Customers will bolt their own grippers to our palletizer's last joint. The part that gives them a standard face must offer ISO 9409-1-63-4-M6: a 40 mm pilot bore, four M6 on a 63 mm circle, and a 6 mm pin on the same circle.

On the other side it fits the joint's output flange. From that flange's Ø84 collar rises a Ø72 spigot, 16 long. At 8 it takes six radial M4 countersunk screws and two Ø6 dowels, whose holes are drilled and reamed through both parts together.

The joint's peak torque is 200 Nm. With gripper and carton held out level, the face is also tipped by about 95 Nm. Every millimetre between joint and gripper adds to the wrist's load, so keep it short. Grippers get changed, so the threads must last. We make 150 a year.

Length is what I save. One turned piece of 6061-T6, 27 mm long, has a 17 mm deep socket on one side and the standard face on the other.

Between them stays a 10 mm disc, so the four M6 threads go right through with 1.7 diameters, good for repeated gripper changes. The spigot's end stands 1 mm behind them. A screw that is too long jams on it and leaves the gripper loose, so the customer's drawing must say that screws may enter the flange by 10 mm at most. The 40 mm pilot is sunk 6 mm into the disc and leaves a 4 mm floor, which closes the middle of the joint's end against dust. The threads open into the socket, so they must be plugged while no gripper is on. The pin hole does too, but the pin is pressed in and closes it.

The outside is Ø84, flush with the collar, which gives the socket a 6 mm wall. That is wider than the standard's 80 mm rim, so grippers must centre in the bore. The two dowels carry the torque: 200 / (2 x 0.036) = 2.8 kN each. They also hold against tipping: over the rim nearest them, 28 mm away, 95 Nm adds 95 / (2 x 0.028) = 1.7 kN each, at right angles to the first. Together that is 3.3 kN, or 91 MPa on 6 x 6 mm, well below what 6061-T6 bears. The M4 screws beside them only take out the play, and are countersunk so that nothing stands out.

The part in CadQuery (millimetres):

```python
"""Tool flange."""

import math
import cadquery as cq

CLEARANCE = {3: 3.4, 4: 4.5, 5: 5.5, 6: 6.6, 8: 9, 10: 11, 12: 13.5, 16: 17.5}
LEAD_IN = 0.5
SUNK = 0.3  # countersunk heads lie this far under a curved face

COLLAR = 84  # output flange
SPIGOT = (72, 16)  # diameter, length
COUNT = 8  # screws in each of the main circles
DOWEL = (6, 16)  # diameter and length of the radial dowels
DOWELS = (1.5, 6.5)  # their places, in pitches of the screws
TOOL_FLANGE_L, TOOL_PCD, TOOL_PILOT, TOOL_PIN = 27, 63, 40, 6  # ISO 9409-1-63-4-M6


def radial_plane(pitches):
    """A workplane on the collar, facing outward, halfway along the spigot."""
    angle = math.radians(pitches * 360 / COUNT)
    x, y = math.cos(angle), math.sin(angle)
    return cq.Workplane(cq.Plane(origin=(COLLAR / 2 * x, COLLAR / 2 * y, SPIGOT[1] / 2), xDir=(0, 0, 1), normal=(x, y, 0)))


def make_tool_flange():
    """Its face, at the top, is ISO 9409-1-63-4-M6."""
    d, length = SPIGOT
    inner, outer, pilot = d / 2, COLLAR / 2, TOOL_PILOT / 2
    flange = (
        cq.Workplane("XZ")
        .polyline([
            (inner + LEAD_IN, 0),
            (outer - LEAD_IN, 0),
            (outer, LEAD_IN),
            (outer, TOOL_FLANGE_L - 2),
            (outer - 2, TOOL_FLANGE_L),
            (pilot + LEAD_IN, TOOL_FLANGE_L),
            (pilot, TOOL_FLANGE_L - LEAD_IN),
            (pilot, TOOL_FLANGE_L - 6),
            (0, TOOL_FLANGE_L - 6),
            (0, length + 1),
            (inner, length + 1),
            (inner, LEAD_IN),
        ])
        .close()
        .revolve(360, (0, 0), (0, 1))
    )

    # tool screws and pin
    face = cq.Workplane("XY", origin=(0, 0, TOOL_FLANGE_L))
    flange = flange.copyWorkplane(face).polarArray(TOOL_PCD / 2, 45, 360, 4).hole(6)
    flange = flange.copyWorkplane(face).pushPoints([(TOOL_PCD / 2, 0)]).hole(TOOL_PIN)

    # The radial screws beside the dowels, which take out the spigot's play.
    for k in range(COUNT):
        if k + 0.5 not in DOWELS:
            flange = (
                flange.copyWorkplane(radial_plane(k + 0.5))
                .pushPoints([(0, 0)])
                .cskHole(CLEARANCE[4], 2.24 * 4 + 2 * SUNK, 90, 7)
            )

    # Dowels carry torque and tilt across a spigot; their uneven spacing lets a pair go together only as it was reamed.
    for k in DOWELS:
        flange = flange.copyWorkplane(radial_plane(k)).pushPoints([(0, 0)]).hole(DOWEL[0], 7)
    return flange


result = make_tool_flange()
```
